Please design the end support for a shuttle's guide rod. The rod is stainless, 30 mm h6, and 1,395 mm long. A support holds it at each end, and the same part must serve both ends.

Datum is the top of the shuttle's bed, a 15 mm polypropylene sheet. The rod's axis lies 30 mm above it and the rod enters each support by 15 mm. Behind the face it enters, at least 30 mm of bed remain. A side wall stands 120 mm from the axis. The worst load on one support is about 125 N downward, with the loaded table at that end. The bed shrinks and grows about 0.18 mm/K more than the rod over its length, and the room may be 10 K colder than when it was built. Expect splashes of acid. Yearly need: 48.

The load is small: 125 N on 30 by 15 mm of socket is 0.3 MPa. So the support can be polypropylene and be welded to the bed, with no fixing screws to corrode. It is a block of 54 by 57 by 25 mm, routed from sheet.

The socket is blind, 30.05 mm wide and 17 deep, with a 0.8 mm lead-in. The 2 mm behind the rod's end take up the bed's shrinkage over 11 K. The closed back keeps the rod in place. The rod must sit in both supports before the second is welded down: their faces stand 1,365 mm apart, so it can't be put in afterwards.

An M6 thread comes down from the top to the middle of the 15 mm grip, for a set screw. Only one end of each rod gets the screw. Clamped at both ends, the rod would strain the welds whenever the temperature changed.

The part in CadQuery (millimetres):

```python
"""Guide post. The origin lies on the rod's axis, at the block's closed back; y is up, with the bed's top at y = -30, and z runs to the face that the rod enters."""

import cadquery as cq

WALL = 15
DECK_Z = 750
BED_TOP = DECK_Z + WALL
GUIDE_D = 30
GUIDE_Z = 795
GUIDE_SOCKET = 15
BLOCK_W = 54
BLOCK_T = 25

result = (
    cq.Workplane("XY", origin=(0, BED_TOP - GUIDE_Z, 0))
    .box(BLOCK_W, BLOCK_W / 2 + GUIDE_Z - BED_TOP, BLOCK_T, centered=(True, False, False))
    .faces(">Z")
    .workplane(origin=(0, 0, BLOCK_T))
    .hole(GUIDE_D + 0.05, GUIDE_SOCKET + 2)  # the bed shrinks and grows more than the rod, so only one end is set fast
    .faces(">Z")
    .edges("%CIRCLE")
    .chamfer(0.8)
    .faces(">Y")
    .workplane(origin=(0, BLOCK_W / 2, BLOCK_T - GUIDE_SOCKET / 2))
    .hole(6, BLOCK_W / 2)
)
```
